A rail car takes its current from a conductor rail overhead. The mast holds the collector up there and leads the cables down. Heights are from the mast's lower end, on a welded foot.

- The collector's arm sits on a cap at 2,710. The collector can pull with 500 N along the travel direction, at 2,918.
- The wall behind steadies the mast through a bracket on its right side, with an M10 bolt across the mast at 1,950.
- A 13 mm supply cable and a 7 mm lamp cable pass through the left side at 67. The lamp cable leaves again on the left at 2,182, and the supply cable at the top, through a gland in the cap. Both need cover in between.
- At its foot the mast passes a notch in a hood, 92 wide and 86 deep from the wall.
- Six cars a year, indoors.

The cables want a hollow mast and the hood's notch limits it to about 85, so I choose 80 x 80 x 3 tube in S235, sawn to 2,710.

The bracket does much of the work. Above it the collector's pull has a lever of 968, which gives 484 N m and 22 MPa. Standing on its foot alone, the mast would see 1,459 N m and 66 MPa, and it would sway more at the collector.

All openings are in the left and right sides, on their centre lines. The pull bends the mast fore and aft, so these lines carry almost no bending stress, and even the 50 mm cable entry near the foot costs little strength. That entry is large so that both cables pass a grommet together; the lamp cable's exit is 14.

The M10 bolt would squeeze a 3 mm wall, so its hole is 18, through both sides, for a welded sleeve.

The part in CadQuery (millimetres):

```python
"""Mast, with its lower end on z = 0. TOP and the constants in _TOP and _Z are heights in the car, from the lowest point of its wheels' flanges, 205 lower."""

import cadquery as cq

WELD_PREP = 3  # a sleeve's hole is countersunk this much wider, welded and ground flush
TRACK, CLEARANCE = 15, 40  # from the flanges' lowest point up to the tracks' tops; from there to the car's beams
BEAM_H = 140
TOP = TRACK + CLEARANCE + BEAM_H
SOLE = 10  # the feet of guards and mast
POST_Z = TOP + SOLE
MAST_W, MAST_WALL, MAST_R = 80, 3, 6  # a square hollow section and its outer corner radius
MAST_TOP = 2915
MAST_WAY_Z, MAST_WAY_D, MAST_SLEEVE_D = 272, 50, 18
MAST_BOLT_Z = 2155
STACK_CABLE_Z = 2387

MAST_L = MAST_TOP - POST_Z


def bar(w, r):
    return cq.Workplane("XY").rect(w, w).extrude(MAST_L).edges("|Z").fillet(r)


mast = bar(MAST_W, MAST_R).cut(bar(MAST_W - 2 * MAST_WALL, MAST_R - MAST_WALL))
mast = (
    mast.faces("<X").workplane(origin=(-MAST_W / 2, 0, MAST_WAY_Z - POST_Z))
    .hole(MAST_WAY_D, MAST_WALL)
    .faces("<X").workplane(origin=(-MAST_W / 2, 0, MAST_BOLT_Z - POST_Z))
    .cskHole(MAST_SLEEVE_D, MAST_SLEEVE_D + WELD_PREP, 90, depth=MAST_W)
    .faces("<X").workplane(origin=(-MAST_W / 2, 0, STACK_CABLE_Z - POST_Z))
    .hole(14, MAST_WALL)
)

result = mast
```
